- Links motor, shaft and propeller in a flooded thruster on a survey boat.
- Datum: the face that runs on a 14 mm thrust washer, z = 0, measured aft.
- A magnet ring, bore 56 and outside 60, is bonded on and ends at z = 5. It runs 0.6 from the stator.
- An 8 mm shaft, knurled 8.04 at its seat, is pressed in from aft until its head stops at z = 12.
- The propeller's hub sits at z = 8, fixed by four M3 screws on a radius of 18, round a centre hole of 16.4.
- Torque 1.5 N m at most, thrust 78 N.
- Water must flow through to cool the stator. The hub has four 5 mm holes for it, midway between the screws on a radius of 18.4.
- Fresh and salt water; 60 a year.

With 0.6 mm between magnets and stator, what matters is that the ring runs true to the shaft. So I turn the bell from bar, with bore and spigot on one axis. The spigot is 55.9 across and 5 long, which leaves 0.05 all round for adhesive. At 1.5 N m the bond carries only 0.06 MPa.

Behind it a 59.5 flange, 3 thick, stops the ring. A 16 mm boss carries on to z = 12: it centres the propeller and makes the shaft's bore 12 mm long. The shaft enters at z = 12, and its knurl stands 0.02 proud of the bore all round, so a sharp edge there could shave it. A 0.3 chamfer opens that end to 8.6 and leads the knurl in. The same chamfer at z = 0 keeps burrs off the face that runs on the thrust washer.

The M3 threads go right through the 8 mm body. Four 5 mm holes lie between them at almost the same radius and let water through to the stator.

Stainless 316 needs no coating here, and it matches a stainless shaft, so the two form no galvanic couple. The press fit is still a crevice, though, and salt water that stands in it can eat into 316. So the shaft goes in wet with retaining compound, which fills the knurl, and the thruster is rinsed with fresh water after each trip in the sea.

The part in build123d (millimetres):

```python
"""Rotor bell. The brief's z = 0 lies at z = -48 here, and aft is -z: the boss ends at z = -60."""

from build123d import *

SHAFT_D = 8
RING_D = 60
RING_BORE = 56
BELL_FRONT, BELL_SPIGOT, BELL_BACK, BELL_BOSS_D, BELL_BOSS_END, BELL_SCREW_R = -48, -53, -56, 16, -60, 18
LEAD_IN = 0.3  # at both ends of the bore; the shaft is pressed in from aft
SIDES = (-1, 1)


def corners(length, width):
    return [(i * length / 2, j * width / 2) for i in SIDES for j in SIDES]


def turned(*profile):
    """A body of revolution about Z from (radius, z) points."""
    with BuildPart() as body:
        with BuildSketch(Plane.XZ):
            Polygon(*profile, align=None)
        revolve(axis=Axis.Z)
    return body.part


BELL_SCREWS = [(BELL_SCREW_R, 0), (0, BELL_SCREW_R), (-BELL_SCREW_R, 0), (0, -BELL_SCREW_R)]
FLUSH_D, FLUSH_HOLES = 5, corners(26, 26)  # the propeller drives cooling water through them, over the stator
BELL_D, BELL_SPIGOT_D = RING_D - 0.5, RING_BORE - 0.1

with BuildPart() as bell:
    add(turned((SHAFT_D / 2 + LEAD_IN, BELL_FRONT), (SHAFT_D / 2, BELL_FRONT - LEAD_IN), (SHAFT_D / 2, BELL_BOSS_END + LEAD_IN), (SHAFT_D / 2 + LEAD_IN, BELL_BOSS_END), (BELL_BOSS_D / 2 - 0.5, BELL_BOSS_END), (BELL_BOSS_D / 2, BELL_BOSS_END + 0.5), (BELL_BOSS_D / 2, BELL_BACK), (BELL_D / 2, BELL_BACK), (BELL_D / 2, BELL_SPIGOT), (BELL_SPIGOT_D / 2, BELL_SPIGOT), (BELL_SPIGOT_D / 2, BELL_FRONT - 0.5), (BELL_SPIGOT_D / 2 - 0.5, BELL_FRONT)))
    with Locations(*BELL_SCREWS):
        Cylinder(1.5, 200, mode=Mode.SUBTRACT)
    with Locations(*FLUSH_HOLES):
        Cylinder(FLUSH_D / 2, 200, mode=Mode.SUBTRACT)

result = bell.part
```
